- A square post is slipped over a welded stub and screwed to it. This part fills the gap on each of the stub's four faces, so that the joint is solid.
- Stub: 76.2 mm square with 8 mm corner radii, so its flats are 60.2 mm wide.
- Datum: the post's lower end. The stub reaches 133 mm above it.
- Gap: 0.475 mm a side at nominal size, 0.3 to 0.6 mm with the tubes' tolerances.
- M8 screws at 17 and 43 mm height: 18 mm either side of the middle on two opposite faces, on the middle of the front face, none at the rear.
- Each shim is glued to its face of the stub before the post is slipped over.
- Load: the post brings a bending moment of about 1,040 N m.
- Indoors, wiped with disinfectant.
- Four a machine, 600 a year.

Half a millimetre of air would let the post rock on its stub, and a patient would feel it at the top. The filler must be thin, hard and exact, so I cut it flat from stainless sheet of 0.46 mm. Other thicknesses from 0.3 to 0.61 mm are chosen when a pair of tubes measures differently.

The plate is 58 mm wide, inside the stub's 60.2 mm flat and clear of its corner radii. It is 128 mm high, nearly the full overlap. At that size the 1,040 N m press on it with 6 × 1,040,000 / (58 × 128²) = 6.6 MPa.

It carries the screw holes of the side faces and of the front face together, six in all, so one piece serves every face. They are 11 mm for M8 screws, so the shim never decides where a screw goes.

CAD program (OpenSCAD, mm):

```openscad
// Post shim, drawn lying flat: y is the height on the stub, with the post's lower end at y = 203, and z is the thickness.

$fn = 96;

CLEAR_10 = 11;  // clearance hole
POST_Z = 203;
POST_SCREW_Z = [220, 246];
POST_SCREW_X = 18;
POST_SHIM = [58, 128, 0.46];  // on each face of the stub, chosen from 0.3 to 0.61 so that the screws clamp the post solid
CORNER_R = 3;

width = POST_SHIM[0];
height = POST_SHIM[1];
t = POST_SHIM[2];

module outline() {
    translate([-width / 2, POST_Z])
        offset(r = CORNER_R) offset(delta = -CORNER_R)
            square([width, height]);
}

module screw_holes() {
    for (x = [-POST_SCREW_X, 0, POST_SCREW_X], z = POST_SCREW_Z)
        translate([x, z])
            circle(d = CLEAR_10);
}

linear_extrude(height = t)
    difference() {
        outline();
        screw_holes();
    }
```
